Cables rise through the middle of an oil-filled gearbox at the foot of a robot. This part keeps oil and cables apart. Heights are in mm above the gearbox's fixed lower face, on its axis.

- Fixed gearbox bore 100, with an O-ring 2 to 5.4 above the face and four M6 threads on a 124 circle. Below the face there is a clear bore of 170.
- A gear with a 106 bore turns round the part from 111 to 188.
- A lip seal for a 100 shaft runs on it from 195 to 207, turning ±170° at up to 100°/s.
- A plastic liner, 88.08 outside and 232 long under a 98 collar, is pressed in from above. It hangs by the collar and must stand out at the bottom.
- Oil outside, moving cables inside.
- Yearly need: 1,500.

A lip seal needs a round, smooth and hard-wearing track, and the same outside surface must seal on an O-ring at the bottom. One turned steel tube gives both, once the band under the seal is plunge-ground to Ra 0.2 to 0.8 µm: turning leaves a fine spiral, which can carry oil past the lip. A note in the model calls for this grinding. The tube is made in 42CrMo4 from hollow bar, which saves boring out a solid one.

The outside is 99.96 mm, a sliding fit in the 100 mm bore, and leaves 3 mm all round to the turning gear. The bore is 88 mm, so the liner is 0.08 mm tight and the wall is 6 mm.

The tube stands 216 mm above the face, 9 mm past the seal. With the 8 mm flange it is 224 mm long, so the 232 mm liner shows 8 mm below and the cables never touch a steel edge. The flange is 144 mm across, inside the 170 mm room, with four 6.6 mm holes. The free edges have 0.8 mm chamfers, but for the outer one at the top. There a chamfer would narrow the end only to 98.4 mm, where a lip for a 100 mm shaft needs about 94.5 mm, and the edge could cut or fold the lip and let oil through to the cables. So the top 7.5 mm tapers to 94.5 mm, with the taper's edges rounded smooth. The taper begins 1.5 mm above the seal, leads through the O-ring too, and leaves the liner's collar a seat about 2 mm wide.

The model, in CadQuery:

```python
"""Cable guide."""

import cadquery as cq

CLEARANCE = {4: 4.5, 5: 5.5, 6: 6.6, 8: 9, 10: 11, 12: 13.5, 16: 17.5}
LEAD_IN = 0.8
SLIP = 0.04  # play of a spigot, taken off the shaft

GUIDE_BORE, GUIDE_OUTER, GUIDE_WIDTH = 88, 100, 216
FLANGE_D, FLANGE_T = 144, 8
SCREW_SIZE, SCREW_CIRCLE = 6, 124

# The band under the seal, from 195 to 207, is plunge-ground to Ra 0.2 to 0.8
spigot_r = (GUIDE_OUTER - SLIP) / 2
flange_r = FLANGE_D / 2
bore_r = GUIDE_BORE / 2
taper_r, taper_z = 94.5 / 2, GUIDE_WIDTH - 7.5  # it leads through O-ring and seal

# every free edge is chamfered; the taper takes the place of the upper outer chamfer
profile = [
    (flange_r - LEAD_IN, -FLANGE_T),
    (flange_r, -FLANGE_T + LEAD_IN),
    (flange_r, -LEAD_IN),
    (flange_r - LEAD_IN, 0),
    (spigot_r, 0),
    (spigot_r, taper_z),
    (taper_r, GUIDE_WIDTH),
    (bore_r + LEAD_IN, GUIDE_WIDTH),
    (bore_r, GUIDE_WIDTH - LEAD_IN),
    (bore_r, -FLANGE_T + LEAD_IN),
    (bore_r + LEAD_IN, -FLANGE_T),
]

part = cq.Workplane("XZ").polyline(profile).close().revolve(360, (0, 0), (0, 1))

# rounding of the taper
part = part.edges(cq.selectors.NearestToPointSelector((0, 0, taper_z))).fillet(2)
part = part.faces(">Z").edges(cq.selectors.RadiusNthSelector(-1)).fillet(0.5)

# screw holes in the flange
part = (
    part.faces("<Z")
    .workplane(origin=(0, 0, 0))
    .polarArray(SCREW_CIRCLE / 2, 45, 360, 4)
    .hole(CLEARANCE[SCREW_SIZE])
)

result = part
```
